Please design the front end piece of a small planetary gearhead. It holds the output bearings and carries the whole unit on the customer's machine. We need 1,000 a year.

Take z = 0 at the joint with the steel ring housing, +z toward the machine. The housing is 60 mm square, with a recess 49 mm across and 4 deep, then a 47 mm bore. Its four corners are cut away from 18.9 mm off both centre lines, with a 5 mm inside radius, to make room for the mounting screws. It has M4 threads, 9 deep, at (15, 24) and its three quarter turns. A 47 × 1 O-ring must keep grease in.

The machine's face is at z = 13: NEMA 23, pilot 38.1 × 1.6 mm, four M5 screws on a 47.14 mm square, put in from behind with 9 mm washers. Nothing else may stand proud of that face.

Two bearings, 35 mm outside and 10 wide, have their rear faces at z = -13.5 and -2. A 35 × 5 lip seal ends at z = 14.6. The shaft carries 21.6 N m, and 200 N at z = 30.

The front bearing sees about 670 N and the rear one 470 N, so aluminium is strong enough, and it saves mass. I turn the piece from 6061-T6 bar, so that pilot, spigot and bearing seats share one axis, then mill the flats and holes and anodise it.

The 1.5 mm between the bearings becomes a wall with a 31 mm hole, a 2 mm shoulder for both outer rings. The rear hub is 46 mm across and passes into the 47 mm bore. The 48.96 mm spigot centres the joint and carries the O-ring groove.

M4 × 16 screws go in from the front. Their heads sink into counterbores 4.5 deep, which hides a 4 mm head and leaves 7.5 mm of screw in the steel. The 5.3 mm mounting holes are only deburred at the back, so that washers sit flat. Round the seal the pilot is just 1.5 mm thick, but it only has to locate the unit and hold the seal.

The model, in FreeCAD:

```python
"""Output flange."""

import FreeCAD as App
import Part
from FreeCAD import Vector

NEMA_SQUARE = 47.14             # NEMA 23, at the motor and at the output
PILOT_D, PILOT_H = 38.1, 1.6    # NEMA 23
EDGE = 0.3                      # broken edges
LEAD_IN = 0.5
SLIDE_FIT = 0.04                # comes off spigots
CLEARANCE = {2: 2.2, 2.5: 2.9, 3: 3.4, 4: 4.5}
OUTPUT_BEARING = (17, 35, 10)
FRAME = 60
CORNER_D = 80
ADAPTER_L = 40.5
INPUT_RING_L, OUTPUT_RING_L, FLANGE_T = 29.5, 29, 13
MOUNT_HOLE_D, MOUNT_SINK_D = 5.3, 5.6   # only deburred, so that the head has a flat seat
SEAM_X = ADAPTER_L + INPUT_RING_L
FLANGE_X = SEAM_X + OUTPUT_RING_L
RECESS_D = 49
SPIGOT_L = 3.8
SPIGOT_D = RECESS_D - SLIDE_FIT
JOINT_GROOVE_D, JOINT_GROOVE_W, JOINT_GROOVE_AT = 47.4, 1.5, 1
TIE_AT = (15, 24)                                   # four M4 screws from each end
TIE_BORE_D = 7.5
FLANGE_SCREW_L = 16
TIE_GRIP = 7.5
RING_RELIEF_D = 47
OUTPUT_X = 63
OUTPUT_L = 22
HUB_L = 0.5
BEARING_WALL_D, BEARING_WALL_L = 31, 1.5
INNER_BEARING_X = OUTPUT_X + OUTPUT_L + HUB_L
OUTER_BEARING_X = INNER_BEARING_X + OUTPUT_BEARING[2] + BEARING_WALL_L


def quarters(x, y):
    """A point and its three turns about the axis."""
    return [(x, y), (-y, x), (-x, -y), (y, -x)]


def stepped(z, *steps, bore=False):
    """Points (diameter, z) of a shaft or bore that starts at z. A step is (diameter, end) or (diameter, end, chamfer);
    the chamfer breaks the corners of that step which stand out."""
    points, way = [], 1 if bore else -1
    for k, (d, end, *edge) in enumerate(steps):
        edge = edge[0] if edge else EDGE
        before, after = (not 0 <= n < len(steps) or way * (steps[n][0] - d) > 2 * edge for n in (k - 1, k + 1))
        points += [(d + 2 * way * edge, z), (d, z + edge)] if before and edge else [(d, z)]
        points += [(d, end - edge), (d + 2 * way * edge, end)] if after and edge else [(d, end)]
        z = end
    return points


def half_section(outside, inside):
    """The face that is revolved, between two profiles that both run toward +z."""
    points = [Vector(d / 2, 0, z) for d, z in outside + inside[::-1]]
    return Part.Face(Part.makePolygon(points + points[:1]))


def band(d0, d1, z0, z1):
    """The half section of a plain ring or a groove."""
    return half_section([(d1, z0), (d1, z1)], [(d0, z0), (d0, z1)])


def turned(section):
    """A half section revolved about the axis."""
    return section.revolve(Vector(0, 0, 0), Vector(0, 0, 1), 360)


def rim_edges(part, z):
    """The outer edges of the largest face at z."""
    faces = [f for f in part.Faces if isinstance(f.Surface, Part.Plane) and abs(f.CenterOfMass.z - z) < 1e-4]
    return max(faces, key=lambda f: f.Area).OuterWire.Edges


def countersink(r, x, y, z, way):
    """A 90 degree cone of radius r at z that narrows toward way."""
    return Part.makeCone(r, 0, r, Vector(x, y, z), Vector(0, 0, way))


TIES = quarters(*TIE_AT)
NEMA_HOLES = quarters(NEMA_SQUARE / 2, NEMA_SQUARE / 2)


def joint_groove(root_z, way):
    """The O-ring groove (diameter, from, to) of a spigot that stands on root_z and points that way."""
    return (JOINT_GROOVE_D, *sorted(root_z + way * (JOINT_GROOVE_AT + w) for w in (0, JOINT_GROOVE_W)))


FLANGE_OUTSIDE = stepped(INNER_BEARING_X - FLANGE_X, (RING_RELIEF_D - 1, -SPIGOT_L), (SPIGOT_D, 0, LEAD_IN),
                         (CORNER_D, FLANGE_T, 0), (PILOT_D - SLIDE_FIT / 2, FLANGE_T + PILOT_H))
FLANGE_INSIDE = stepped(INNER_BEARING_X - FLANGE_X, (OUTPUT_BEARING[1], OUTER_BEARING_X - BEARING_WALL_L - FLANGE_X),
                        (BEARING_WALL_D, OUTER_BEARING_X - FLANGE_X, 0), (OUTPUT_BEARING[1], FLANGE_T + PILOT_H), bore=True)
FLANGE_SCREW_SEAT = FLANGE_SCREW_L - TIE_GRIP

flange = turned(half_section(FLANGE_OUTSIDE, FLANGE_INSIDE))
# four flats
flange = flange.common(Part.makeBox(FRAME, FRAME, 2 * FRAME, Vector(-FRAME / 2, -FRAME / 2, -FRAME)))
flange = flange.Solids[0]
flange = flange.makeChamfer(EDGE, rim_edges(flange, 0) + rim_edges(flange, FLANGE_T))
d, z0, z1 = joint_groove(0, -1)
flange = flange.cut(turned(band(d, RECESS_D, z0, z1)))

for x, y in NEMA_HOLES:
    flange = flange.cut(Part.makeCylinder(MOUNT_HOLE_D / 2, FLANGE_T, Vector(x, y, 0)))
    flange = flange.cut(countersink(MOUNT_SINK_D / 2, x, y, 0, 1))
for x, y in TIES:
    flange = flange.cut(Part.makeCylinder(CLEARANCE[4] / 2, FLANGE_T, Vector(x, y, 0)))
    flange = flange.cut(Part.makeCylinder(TIE_BORE_D / 2, FLANGE_T - FLANGE_SCREW_SEAT, Vector(x, y, FLANGE_SCREW_SEAT)))
# the mouths in the mounting face are broken
for d, places in ((MOUNT_HOLE_D, NEMA_HOLES), (TIE_BORE_D, TIES)):
    for x, y in places:
        flange = flange.cut(countersink(d / 2 + EDGE, x, y, FLANGE_T, -1))

result = flange.removeSplitter()
Part.show(result)
```
